Each of the two posts on our small walking robot has a foot that plugs into the frame, and this part keeps it from lifting out. 40 a year.

Measure from the outer side face of the frame's corner block. A drilled hole of 1.25 mm runs straight in through the whole block, 7.4 mm. On the way it crosses the plug, which is 2.8 mm wide and centred at 3.7 mm depth, in a slot 3.0 mm wide. Both hole mouths are open, and there is free space outside the block on either side.

When an arm is blocked, the plug pulls across the hole with up to 60 N. The load comes and goes with every stroke. The assembler fits the part by hand, by feel, and must be able to see that it is fully home. Clear epoxy then fixes it to the block.

The hole sets the diameter: 1.2 mm wire slides into 1.25 mm by hand. The plug loads the wire in double shear, 60 / (2 x 1.13) = 27 MPa, which mild steel carries easily. Bending is what counts: each side takes 30 N at a lever of 1.9 mm (half the 2.2 mm wall beside the slot, the 0.1 mm gap and a quarter of the plug). That is 57 N mm, and on the wire's 0.17 mm³ it makes 336 MPa. Mild steel yields at 235 MPa, so it would fall short by some 100 MPa. I therefore use hard-drawn spring steel wire, which yields above 1000 MPa, nearly three times what the plug asks.

I cut it from this wire and bend one end cold, so it needs no separate head. The bend starts where the shank meets the block's face, with a 2 mm radius through 45° and a straight leg of 3 mm. Spring steel springs back, so it is bent somewhat past 45° to come to rest there. The leg is a handle for pushing and turning, and it stops the pin at the right depth, so the assembler sees when it is home. It stops the pin only on the way in; the epoxy keeps it from creeping out again.

The shank is 9.6 mm long. It passes the 7.4 mm block and shows 2.2 mm on the far side, proof that it has gone through the plug. Both ends have a 0.3 mm chamfer, which on the shank helps it to find the hole in the plug. The wire is blackened.

CAD program (FreeCAD, mm):

```python
"""Root pin. The shank lies along -x; the bent leg is its head and handle."""

import math

import FreeCAD as App
import Part
from FreeCAD import Vector

LEAD_IN = 0.3  # chamfer on both ends
PIN = 1.2  # hard-drawn spring steel wire; mild steel would yield in bending
ROOT_PIN_SHANK, ROOT_PIN_LEG, ROOT_PIN_BEND, ROOT_PIN_RADIUS = 9.6, 3.0, 45.0, 2.0

X, Z = Vector(1, 0, 0), Vector(0, 0, 1)
bend_centre = Vector(0, ROOT_PIN_RADIUS, 0)
angle = math.radians(ROOT_PIN_BEND)
leg_direction = Vector(math.cos(angle), math.sin(angle), 0)

section = Part.Face(Part.Wire(Part.makeCircle(PIN / 2, Vector(0, 0, 0), X)))
shank = section.translated(X * -ROOT_PIN_SHANK).extrude(X * ROOT_PIN_SHANK)
bend = section.revolve(bend_centre, Z, ROOT_PIN_BEND)
leg = section.rotated(bend_centre, Z, ROOT_PIN_BEND).extrude(leg_direction * ROOT_PIN_LEG)

pin = shank.multiFuse([bend, leg]).removeSplitter()
end_edges = [e for f in pin.Faces if isinstance(f.Surface, Part.Plane) for e in f.Edges]
pin = pin.makeChamfer(LEAD_IN, end_edges)

result = pin
Part.show(result)
```
